A hollow motor raises a sample tip on a screw of 0.5 mm lead. This part keeps the screw from turning and carries the home sensor. Datum: the motor's axis and its lower face.

- Seat: two 6 mm spacers under the motor, with M2.5 screws at (-11.5, -11.5) and (11.5, 11.5).
- A spring 8.5 mm across runs down the axis from the motor to 13.5 mm below it.
- A 4 mm pin on the screw points toward -y, 17 mm below the motor, and ends 27 mm from the axis. It travels 1.3 mm up and 0.8 mm down and must be stopped there, against 40 N of motor thrust.
- Play at the pin may cost 1 µm of height on reversal.
- Sensor: slotted, takes the pin's last 5 mm. Its M2 screws are 18 mm apart, 2 mm below the pin's axis.
- Housing: a round wall of 71.5 mm inside radius, centred 54 mm toward -y.
- Quantity: 3,000 a year.

Distance from the axis makes the pin's play harmless. The slot is 4.2 mm wide for a 4 mm pin and sits 21 mm out, so reversing costs 0.5 × 0.2/(2π × 21) = 0.8 µm.

The slot is 6.1 mm long, which leaves the pin exactly 2.1 mm of travel, so its ends are the stops. There 40 N on a 4 mm pin in 2 mm sheet gives 5 MPa.

One bend makes the part: a base under the motor and a flange hanging 18 mm down. The slot starts 3.7 mm beyond the bend, so bending doesn't distort it. A 9 mm hole lets the spring through with 0.25 mm to spare all round.

The sensor screws straight to the flange, whose 2 mm holds five turns of M2 thread. The base's front corners are cut by 2 mm, which leaves 0.7 mm to the round housing instead of 0.3 mm.

Laser-cut 304 stainless needs no coating, so nothing wears off the slot's edges.

The part in CadQuery (millimetres):

```python
"""Guide bracket, drawn upside down: z runs down from the spacers' lower ends, 6 mm below the motor.
x is the brief's y plus 22 mm, and y is the brief's x."""

import cadquery as cq

MOTOR_SCREWS = [(-11.5, -11.5), (11.5, 11.5)]
STROKE = (-0.8, 1.3)
BRACKET_T, BRACKET_REACH, FLAG_DROP, FLAG_D, FLAG_PLAY, GATE_SCREWS = 2, 22, 11, 4, 0.2, (-9, 9)
GATE_TAPS = [(y, FLAG_DROP + 2) for y in GATE_SCREWS]

t, half, front, depth = BRACKET_T, 15.5, BRACKET_REACH + 15.5, FLAG_DROP + 7

# Sheet with one bend along y: the base lies on z = 0, the flange rises at x = 0.
piece = (
    cq.Workplane("XZ")
    .moveTo(front, 0)
    .lineTo(2 * t, 0)
    .tangentArcPoint((0, 2 * t), relative=False)
    .lineTo(0, depth)
    .lineTo(t, depth)
    .lineTo(t, 2 * t)
    .tangentArcPoint((2 * t, t), relative=False)
    .lineTo(front, t)
    .close()
    .extrude(half, both=True)
    .edges("|Z and >X")
    .chamfer(2)
)

piece = (
    piece.copyWorkplane(cq.Workplane("XY"))
    .pushPoints([(BRACKET_REACH, 0)])
    .circle(9 / 2)
    .cutBlind(t)
    .copyWorkplane(cq.Workplane("XY"))
    .pushPoints([(BRACKET_REACH + y, x) for x, y in MOTOR_SCREWS])
    .circle(2.8 / 2)
    .cutBlind(t)
)

piece = (
    piece.copyWorkplane(cq.Workplane("YZ"))
    .pushPoints([(0, FLAG_DROP - sum(STROKE) / 2)])
    .slot2D(STROKE[1] - STROKE[0] + FLAG_D, FLAG_D + FLAG_PLAY, 90)
    .cutBlind(t)
    .copyWorkplane(cq.Workplane("YZ"))
    .pushPoints(GATE_TAPS)
    .circle(2 / 2)
    .cutBlind(t)
)

result = piece
```
